- Front plate of a control console on a sloping 3 mm steel face, which has the same cut-outs behind it.
- Datum: a point on the slope's mid height; x right, y up.
- Room on the slope: x = -270 to 289, 126 high.
- Touch screen: bezel 172 x 112, body 145 x 89, at x = -17; M4 screws at ±80, ±36 from its centre.
- Charge meter: bezel 76 x 84, body 51 x 67, at x = -158; M4 screws at ±32.
- Five push buttons, 22 mm: (162, 24), (208, 24), (254, 24), (110, -24), (208, -24).
- Two selectors, 22 mm, with a locating lug on top: (110, 24), (254, -24).
- Buttons clamp up to 6 mm. Gloved hands, dust. 20 a year.

Everything mounted here passes through both plates and clamps them together, so the fascia needs no fixings of its own. With the 3 mm face behind, 2 mm of aluminium makes 5 mm in all, inside the buttons' grip.

It is a flat laser-cut blank in 5052-H32, painted. That keeps the wearing surface separate: if gloves and grit spoil it, this plate is changed and not the console.

The size, 496 x 120 from x = -210 to 286, covers every bezel and stays within the slope. The corners have a 4 mm radius.

The screen's cut-out is 146 x 90 and the meter's 52 x 68, half a millimetre clear a side and hidden by the bezels. Button holes are 22.3. Only the two selectors are twisted in use, so only their holes have the 3.2 mm notch for the lug.

The part in FreeCAD (millimetres):

```python
"""Fascia."""

import math

import FreeCAD as App
import Part
from FreeCAD import Vector

FASCIA, FASCIA_X, FASCIA_T = (496, 120), 38, 2
SCREEN_X = -17
SCREEN_CUT = (146, 90)
SCREEN_SCREWS = [(SCREEN_X + a * 80, b * 36) for a in (-1, 1) for b in (-1, 1)]
METER_X = -158
METER_CUT = (52, 68)
METER_SCREWS = [(METER_X + a * 32, 0) for a in (-1, 1)]
BUTTONS, SELECTORS = [(162, 24), (208, 24), (254, 24), (110, -24), (208, -24)], [(110, 24), (254, -24)]
PANEL_HOLE, BUTTON_KEY = 22.3, (3.2, 13)  # IEC 60947-5-1, with its notch for what is turned
CLEARANCE = {3: 3.4, 4: 4.5, 5: 5.5, 6: 6.6, 8: 9, 10: 11, 12: 13.5, 14: 15.5, 16: 17.5}  # ISO 273


def rounded_plate(x, size, radius):
    length, width = size
    box = Part.makeBox(length, width, FASCIA_T, Vector(x - length / 2, -width / 2, 0))
    upright = [e for e in box.Edges if e.BoundBox.ZLength > FASCIA_T / 2]
    return box.makeFillet(radius, upright)


def selector_cutout(x, y):
    radius = PANEL_HOLE / 2
    half = BUTTON_KEY[0] / 2
    shoulder = y + math.sqrt(radius**2 - half**2)
    top = y + BUTTON_KEY[1]
    left, right = Vector(x - half, shoulder, 0), Vector(x + half, shoulder, 0)
    arc = Part.Arc(left, Vector(x, y - radius, 0), right).toShape()
    notch = Part.makePolygon([right, Vector(x + half, top, 0), Vector(x - half, top, 0), left])
    return Part.Face(Part.Wire([arc] + notch.Edges)).extrude(Vector(0, 0, FASCIA_T))


def operator_cutouts():
    cutouts = [rounded_plate(SCREEN_X, SCREEN_CUT, 3), rounded_plate(METER_X, METER_CUT, 3)]
    cutouts += [Part.makeCylinder(PANEL_HOLE / 2, FASCIA_T, Vector(x, y, 0)) for x, y in BUTTONS]
    cutouts += [selector_cutout(x, y) for x, y in SELECTORS]
    cutouts += [
        Part.makeCylinder(CLEARANCE[4] / 2, FASCIA_T, Vector(x, y, 0))
        for x, y in SCREEN_SCREWS + METER_SCREWS
    ]
    return cutouts


plate = rounded_plate(FASCIA_X, FASCIA, 4)
plate = plate.cut(operator_cutouts())

result = plate
Part.show(result)
```
